Each of a robot's six legs ends in a pointed foot that touches indoor floors 48 mm from the ankle's axis. The ankle is set by hand: a 4.96 mm pin passes through the foot, which is clamped between two 0.6 mm washers in a gap of 4.62 mm and slips at 0.9 N m; a 1.5 mm dowel, 5.6 mm from the axis, must be stopped at 100 and 190° from the line to the tip, counted toward the leg's outer side. Walking puts 2.6 N on the tip, and 360 are needed a year.

The clamped gap leaves 4.62 - 2 x 0.6 = 3.42 mm for the boss, so the foot is milled to that thickness from 4 mm plate, in aluminium 6061-T6, and polished.

Between its stops the ankle slips before the foot can be overloaded: 0.9 / 0.047 = 19 N across the tip. The outline is therefore a claw that narrows with the bending moment, from about 7 mm wide beside the boss to a tip of 1.1 mm radius. At its most stressed, some 10 mm from the tip, it has about 40 MPa. Against a stop the ankle cannot slip, and what friction does not hold bears on the dowel. At a yield strength of 240 MPa the foot bends for good at about 19 x 240 / 40 = 114 N, but the dowel would then carry (114 x 47 - 900) / 5.6 = 800 N. Held 1.7 mm deep on either side of the gap, it would be bent by about 400 x (0.85 + 0.6 + 0.85) = 920 N mm, or 2800 MPa, where hardened steel yields at about 2000. So the dowel is the limit: it can bend from 800 x 2000 / 2800 = 570 N, which is (570 x 5.6 + 900) / 47 = 87 N on the tip, still far above the 2.6 N of walking.

From 12 mm out the thickness falls along a curve to 2.2 mm, so the point looks sharp from every side while the clamped faces stay flat. Edges are rounded by 1 mm. The 5 mm hole runs on the pin, and a 1.7 mm curved slot gives the dowel its 90° of travel.

The part in CadQuery (millimetres):

```python
"""Spike."""

import math
import cadquery as cq

LINK_T = 3.42
BOSS_R = 8
THROAT_R = 2
SPIKE_L, SPIKE_TIP_R, SPIKE_BACK_R, SPIKE_BELLY_R = 47, 1.1, 130, 110
SPIKE_TAPER_X, SPIKE_TIP_T, SPIKE_EDGE = 12, 2.2, 1
PIN_D = 5
STOP_R = 5.6
STOP_ANGLE = 105
STOP_D = 1.5
STOP_SLOT = 1.7
ANKLE_RANGE = (-115, -25)
LEAD_IN = 0.3  # chamfer at the mouth of a seat


def polar(radius, angle, about=(0, 0)):
    return about[0] + radius * math.cos(math.radians(angle)), about[1] + radius * math.sin(math.radians(angle))


def heading(a, b):
    return math.degrees(math.atan2(b[1] - a[1], b[0] - a[0]))


def meet(a, ra, b, rb, side):
    """The point ra from a and rb from b; side 1 is left of the line from a to b."""
    d = math.dist(a, b)
    return polar(ra, heading(a, b) + side * math.degrees(math.acos((d * d + ra * ra - rb * rb) / (2 * d * ra))), a)


def belt_arcs(circles):
    """Arcs (start, middle, end) of a belt laid anticlockwise round circles; a negative radius is an inside curve."""
    ways = []
    for (a, ra), (b, rb) in zip(circles, circles[1:] + circles[:1]):
        lean = (rb - ra) / math.dist(a, b)
        ways.append(heading(a, b) - (math.copysign(90, lean) if abs(lean) > 1 - 1e-9 else math.degrees(math.asin(lean))))
    arcs = []
    for (centre, r), start, end in zip(circles, ways[-1:] + ways, ways):
        sweep = (end - start) % 360 if r > 0 else -((start - end) % 360)
        arcs.append([polar(r, start + sweep * k / 2 - 90, centre) for k in range(3)])
    return arcs


def belt(circles):
    arcs = belt_arcs(circles)
    outline = cq.Workplane("XY").moveTo(*arcs[0][0])
    last = arcs[0][0]
    for start, middle, end in arcs:
        if math.dist(last, start) > 1e-5:
            outline = outline.lineTo(*start)
        outline = outline.threePointArc(middle, end)
        last = end
    return outline.close()


def arc_slot(centre, radius, start, end, width):
    """Circles of a curved slot with round ends."""
    return [(centre, radius + width / 2), (polar(radius, end, centre), width / 2), (centre, width / 2 - radius), (polar(radius, start, centre), width / 2)]


def stop_slot(pivot, pin_angle, travel, way):
    """The slot that the stop dowel runs in; way is -1 because the foot turns past the dowel, which is fixed in the leg."""
    ends = sorted(pin_angle + way * t for t in travel)
    play = math.degrees((STOP_SLOT - STOP_D) / 2 / STOP_R)
    return arc_slot(pivot, STOP_R, ends[0] + play, ends[1] - play, STOP_SLOT)


def end_stop(travel):
    return stop_slot((0, 0), 180 - STOP_ANGLE, travel, -1)


def spike_outline():
    boss, tip = (0, 0), (SPIKE_L, 0)
    back = meet(boss, SPIKE_BACK_R - BOSS_R, tip, SPIKE_BACK_R - SPIKE_TIP_R, -1)
    belly = meet(boss, SPIKE_BELLY_R + SPIKE_TIP_R, tip, SPIKE_BELLY_R + SPIKE_TIP_R, -1)
    throat = meet(belly, SPIKE_BELLY_R - THROAT_R, boss, BOSS_R + THROAT_R, -1)
    return [(boss, BOSS_R), (throat, -THROAT_R), (belly, -SPIKE_BELLY_R), (tip, SPIKE_TIP_R), (back, SPIKE_BACK_R)]


def spike_half_thickness(x):
    return LINK_T / 2 - (LINK_T - SPIKE_TIP_T) / 2 * (max(x - SPIKE_TAPER_X, 0) / (SPIKE_L + SPIKE_TIP_R - SPIKE_TAPER_X)) ** 2


end = SPIKE_L + 2
side_profile = (
    cq.Workplane("XZ")
    .moveTo(-BOSS_R - 1, 0)
    .lineTo(-BOSS_R - 1, LINK_T / 2)
    .lineTo(SPIKE_TAPER_X, LINK_T / 2)
    .tangentArcPoint((end, spike_half_thickness(end)), relative=False)
    .lineTo(end, 0)
    .mirrorX()
    .extrude(2 * BOSS_R, both=True)
)

spike = belt(spike_outline()).extrude(LINK_T, both=True).intersect(side_profile)
# rim edges of both faces, without the lines across where the taper starts
spike = (
    spike.edges()
    .filter(
        lambda e: abs(e.Center().z) > 1
        and abs(e.startPoint().x - SPIKE_TAPER_X) + abs(e.endPoint().x - SPIKE_TAPER_X) > 0.01
    )
    .fillet(SPIKE_EDGE)
)
spike = spike.cut(belt(end_stop(ANKLE_RANGE)).extrude(LINK_T, both=True))
spike = spike.faces(">Z").workplane(origin=(0, 0, 0)).hole(PIN_D)
spike = (
    spike.edges()
    .filter(lambda e: e.geomType() == "CIRCLE" and abs(e.radius() - PIN_D / 2) < 1e-4)
    .chamfer(LEAD_IN)
)

result = spike
```
